A transformer's tap switch sits between two upright steel plates that straddle the core. Each plate stands on two clamp beams, one in front and one behind. We need the piece that fixes each leg of a plate to its beam: 480 a year.

Zero is the plate's inner face at the beam's top. The leg is 42 mm wide and 10 mm thick. The beam has a 13.5 mm hole for an M12 bolt, its centre 32 mm in from the plate and 2 mm farther from the core than the middle of the leg's width; the washer is 24 mm across.

The beams close on the core when it is clamped, and the stack of sheets varies, so the hole can end up 3 mm to either side of its nominal place, measured along the plate. The two legs' bolts are 372 mm apart. The switch's handle puts 25 N m on the plate about an axis square to it. The joint is dismantled at overhauls, and it stands in oil.

The load is small: 25 N m over 372 mm is 67 N up or down at each bolt. What shapes the foot is the varying distance between the beams.

So it is a flat pad, welded to the leg, with a slot instead of a round hole. The slot is 13.5 mm wide and lets the bolt centre move 6 mm along the plate, which covers the 3 mm to either side. The plate then bolts down without being sprung.

The pad is 46 mm wide, a little more than the leg, and keeps 13 mm of metal beyond each end of the slot. It is welded on flush with the leg's edge nearer the core and stands 4 mm past the other edge, which centres the slot on the hole. It reaches 56 mm in from the plate, leaving 17 mm past the slot. With the bolt 32 mm out, the washer's edge is 20 mm from the plate, so a socket clears it.

Mild steel plate, 8 mm thick, is ample here. The pad is cut to outline with its slot.

The part in FreeCAD (millimetres):

```python
"""Saddle foot."""

import FreeCAD as App
import Part
from FreeCAD import Vector

CLEAR = {6: 6.6, 10: 11, 12: 13.5, 16: 18, 20: 22, 24: 25}  # holes for screws
TAKE_UP = 6  # travel of the bolt's centre along the slot: the stack of sheets varies
SADDLE_Y = 465
SADDLE_FOOT, SADDLE_BOLT = (46, 56, 8), (186, 433)

width, depth, thickness = SADDLE_FOOT
foot = Part.makeBox(width, depth, thickness, Vector(-width / 2, 0, 0))

x = TAKE_UP / 2
y = SADDLE_Y - SADDLE_BOLT[1]
r = CLEAR[12] / 2
outline = Part.Wire([
    Part.LineSegment(Vector(-x, y - r, 0), Vector(x, y - r, 0)).toShape(),
    Part.Arc(Vector(x, y - r, 0), Vector(x + r, y, 0), Vector(x, y + r, 0)).toShape(),
    Part.LineSegment(Vector(x, y + r, 0), Vector(-x, y + r, 0)).toShape(),
    Part.Arc(Vector(-x, y + r, 0), Vector(-x - r, y, 0), Vector(-x, y - r, 0)).toShape(),
])
slot = Part.Face(outline).extrude(Vector(0, 0, thickness))

result = foot.cut(slot)
Part.show(result)
```
